Four adjustable posts carry the platform of a wafer-cassette lift, and I'd like you to design them. They stand at the corners of a rectangle 97 mm wide and 97 deep.

Below each is a 3.5 mm plate with an M6 × 0.5 thread right through it, open underneath. Above is the platform, its underside 12 mm over the plate at mid-setting, with a 3.4 mm hole on the same axis and a 0.8 mm washer under it. Each post must adjust ±0.5 mm in height from the side, then lock. Nothing may stick out below the plate except what locks it.

The platform must be level within 0.3 mm over 200. With the loading cradle swung out, a front post is pressed with about 77 N and a rear one pulled with 43 N. Cleanroom air, 20 to 25 °C. At four a lift we need 1,200 a year.

A post that is also a jack screw sets the height without loose shims of many sizes. I turn it from 9.5 mm stainless hexagon bar, so the spanner flats come with the stock.

The hexagon is 10.5 mm long. With the 0.8 mm washer above it, 0.7 mm is left below for adjustment, enough for 0.5 mm downward. The M6 × 0.5 stub ends 3.6 mm below the hexagon; at the lowest setting that is 3.4 mm into the 3.5 mm plate, so it never protrudes. A 5.3 mm relief lets the full thread run down into the plate.

One flat is a sixth of a turn, or 0.083 mm. Over the 97 mm between posts that tilts the platform 0.17 mm per 200, fine enough for the 0.3 allowed.

An M3 thread runs right through. A screw from above holds the platform and takes the rear posts' pull; one from below, with a washer, locks the jack.

The model, in FreeCAD:

```python
"""Levelling post, upright; z = 0 is the hexagon's underside, 0.7 mm over the plate at mid-setting."""

import math

import FreeCAD as App
import Part
from FreeCAD import Vector

POST_AF, POST_L = 9.5, 10.5
JACK_D = 6
JACK_L = 3.6
JACK_RELIEF_D = 5.3
JACK_RELIEF_W = 1.1


def turned(diameter, start, end):
    """A step of a turned piece, along z."""
    return Part.makeCylinder(diameter / 2, end - start, Vector(0, 0, start))


def hexagon(across_flats, start, end):
    radius = across_flats / 2 / math.cos(math.radians(30))
    points = []
    for i in range(6):
        angle = math.radians(60 * i)
        points.append(Vector(radius * math.cos(angle), radius * math.sin(angle), start))
    section = Part.Face(Part.makePolygon(points + points[:1]))
    return section.extrude(Vector(0, 0, end - start))


post = hexagon(POST_AF, 0, POST_L)
relief = turned(JACK_RELIEF_D, -JACK_RELIEF_W, 0)
jack = turned(JACK_D, -JACK_L, -JACK_RELIEF_W)
rim = [e for e in jack.Edges if abs(e.CenterOfMass.z + JACK_L) < 1e-4]
jack = jack.makeChamfer(0.3, rim)

post = post.fuse([relief, jack]).removeSplitter()
post = post.cut(turned(3, -JACK_L, POST_L))

result = post
Part.show(result)
```
